Two arms per robot, 2,000 a year, join a 165 mm wide touch screen to the stand behind it. From the screen's centre line and the stand's upper bend, each arm meets M4 bolts 65.3 mm out, at 12 and 28 mm up, and the screen's M2.5 posts, 6 mm long, 75.5 mm out at 7 and 103 mm up. The stand backs the arm up to 40 mm; a circuit box on the screen's back reaches 45.5 mm out and comes level with the arms. A pupil may push with 10 N on a corner of the glass, 109 mm up.

The screen's posts end in a plane parallel to the stand's face, so a flat strip is enough: 1.5 mm 5052, laser-cut and anodised. With no bends, the same piece turned over serves the other side.

It is 30.5 mm wide and 113 long. Its inner edge lies 51.5 mm out, 6 mm clear of the circuit box, and its outer edge at 82 stays behind the glass.

Three slots of 18.5 × 4 mm cross the upper half and leave 12 mm of metal, so the lowest slot is the weak section. A corner push puts about 11 N on the upper post, 40.5 mm above it: 11 × 40.5 / (12 × 1.5² / 6) = 99 MPa. The yield is about 190, so the arm springs back. The holes are plain, 4.5 mm for the bolts and 2.9 for the screen's screws, with a spare 3.4 mm hole near the top.

CAD program (CadQuery, mm):

```python
"""Screen arm. One piece for both sides, turned over. The origin is on the screen's centre line."""

import cadquery as cq

SHEET = 1.5
CLEAR = {2.5: 2.9, 3: 3.4, 4: 4.5, 6: 6.4}
ARM_BOLTS = [(65.3, 12), (65.3, 28)]
ARM_X, ARM_UP, ARM_SPARE = (51.5, 82), (-1.5, 111.5), (60, 106)
ARM_SLOT_X, ARM_SLOT, ARM_SLOTS_UP = 67.3, (18.5, 4), (62.5, 75, 87.5)
SCREEN_SCREWS = [(75.5, 7), (75.5, 103)]

arm = (
    cq.Workplane("XY")
    .box(ARM_X[1] - ARM_X[0], ARM_UP[1] - ARM_UP[0], SHEET)
    .edges("|Z")
    .fillet(4)
    .translate((sum(ARM_X) / 2, sum(ARM_UP) / 2, 0))
)

slots = (
    cq.Workplane("XY")
    .pushPoints([(ARM_SLOT_X, up) for up in ARM_SLOTS_UP])
    .slot2D(*ARM_SLOT)
    .extrude(SHEET, both=True)
)

arm = (
    arm.cut(slots)
    .copyWorkplane(cq.Workplane("XY", origin=(0, 0, SHEET / 2)))
    .pushPoints(ARM_BOLTS)
    .hole(CLEAR[4])
    .pushPoints(SCREEN_SCREWS)
    .hole(CLEAR[2.5])
    .pushPoints([ARM_SPARE])
    .hole(CLEAR[3])
)

result = arm
```
